Background: at the front of a garden robot an open bay holds charging leads, just ahead of the front axle beam. The fairing roofs it and carries two rain probes.

Datum: ground under the machine's centre, x forward, mm.
- It stands on the beam's flat top, z 221, which runs from x 155 to 195. Two 4.2 mm screws go in from above at (175, ±75).
- The bay below reaches forward to x 219. Its mouth, at z 187, reaches y ±78, and from x 203 forward ±104, where a pocket with a potted coil opens into each side. Bay and pockets have drains in their floors.
- Rain probes are M4 screws at (172.5, ±7), standing on a level top with nuts and leads beneath.
- A radar behind it looks forward from z 273 to 307; stay below z 280.
- A carrying bar has its underside at z 304, from x 211 to 229. Leave 40 mm for fingers.
- Front limit x 235; half width 70 above the ears.
- Sun, rain and hosing. 2,000 a year.

Sun and rain decide the material: ASA keeps its colour and gloss unpainted. The fairing is a hood open at the bottom, with a 2.4 mm wall, so two plain mould halves form it and the leads have room inside.

The top lies at z 277. That is high enough for the probes' nuts and terminals and low enough for the radar. From there the roof slopes down towards the front, and at x 211 it is at about 260, which leaves 44 mm under the carrying bar. The front wall stands at x 231, 12 mm beyond the bay. The sides keep within the half width of 70 and end at y ±68, so at each side 10 mm of the bay's mouth, and 36 mm at the coil's pocket, has no roof; rain that falls in there leaves by the drains.

The sides lean in by about 1.6 mm over their height, which lets the piece leave the mould. Two flat ears, 14 mm wide, reach past the sides to the beam's screws, so both are driven straight from above. A raised panel on the slope ends in a step.

CAD program (CadQuery, mm):

```python
"""Fairing."""

import cadquery as cq

KINGPIN_AT = 175  # x of the beam's middle and of the fairing's screws
CLEAR = {2.2: 2.7, 2.9: 3.4, 3: 3.4, 3.5: 4.2, 4: 4.5, 4.2: 5, 5: 5.5}
PANEL_WALL = 2.4
FAIRING_PROFILE = [(158, 224), (160, 277), (181, 277), (190, 267), (230, 250), (231, 224)]
FAIRING_HALF, FAIRING_SCREW_Y = 68, 75
FAIRING_STEP, FAIRING_STEP_HALF = [(187, 268), (211, 260)], 58
RAIN_PROBES = [(172.5, -7), (172.5, 7)]
BEAM_H = 25
BEAM_Z = 196
BEAM_TOP = BEAM_Z + BEAM_H


def fairing_body(grow=0):
    corners = [
        cq.Vector(x, FAIRING_HALF + 1, z if z > BEAM_TOP + 10 else BEAM_TOP - 10)
        for x, z in FAIRING_PROFILE
    ]
    side = cq.Wire.makePolygon(corners, close=True)
    side = side.fillet2D(7, [v for v in side.Vertices() if v.Z > BEAM_TOP + 10])
    if grow:
        side = side.offset2D(grow)[0]
    half = FAIRING_HALF + grow
    front = (
        cq.Workplane("YZ", origin=(140, 0, 0))
        .polyline([(-half, BEAM_TOP + grow), (half, BEAM_TOP + grow), (half - 2, 290), (-half + 2, 290)])
        .close()
        .extrude(110)
    )
    body = (
        cq.Workplane("XZ")
        .add(side)
        .toPending()
        .extrude(2 * (FAIRING_HALF + 1))
        .intersect(front)
        .faces("<Y or >Y")
        .edges("not <Z")
        .fillet(5 + grow)
    )

    # A raised panel on the slope ends in a step
    (x0, z0), (x1, z1) = FAIRING_STEP
    start, end = x0 - 14, x1 + 1 + grow
    panel = (
        cq.Sketch()
        .rect(end - start, 2 * (FAIRING_STEP_HALF + grow))
        .vertices()
        .fillet(13 + grow)
    )
    slope = (
        cq.Workplane("XZ")
        .polyline([(x0, z0 + grow), (x1 + 3, z1 - 1 + grow), (x1 + 3, z1 - 8), (x0, z1 - 8)])
        .close()
        .extrude(FAIRING_HALF, both=True)
    )
    step = (
        cq.Workplane("XY", origin=((start + end) / 2, 0, z1 - 8))
        .placeSketch(panel)
        .extrude(z0 + 1 - (z1 - 8), taper=8)
        .intersect(slope)
    )
    return body.union(step)


FAIRING_SCREWS = [(KINGPIN_AT, -FAIRING_SCREW_Y), (KINGPIN_AT, FAIRING_SCREW_Y)]
FAIRING_TOP = FAIRING_PROFILE[1][1]

screw_bar = (
    cq.Workplane("XY", origin=(0, 0, BEAM_TOP))
    .center(KINGPIN_AT, 0)
    .slot2D(2 * FAIRING_SCREW_Y + 14, 14, 90)
    .extrude(PANEL_WALL)
)
screw_holes = (
    cq.Workplane("XY", origin=(0, 0, BEAM_TOP))
    .pushPoints(FAIRING_SCREWS)
    .circle(CLEAR[4.2] / 2)
    .extrude(PANEL_WALL)
)
probe_holes = (
    cq.Workplane("XY", origin=(0, 0, FAIRING_TOP - 4))
    .pushPoints(RAIN_PROBES)
    .circle(CLEAR[4] / 2)
    .extrude(4)
)

fairing = (
    fairing_body()
    .union(screw_bar)
    .cut(fairing_body(-PANEL_WALL))
    .cut(screw_holes)
    .cut(probe_holes)
)

result = fairing
```
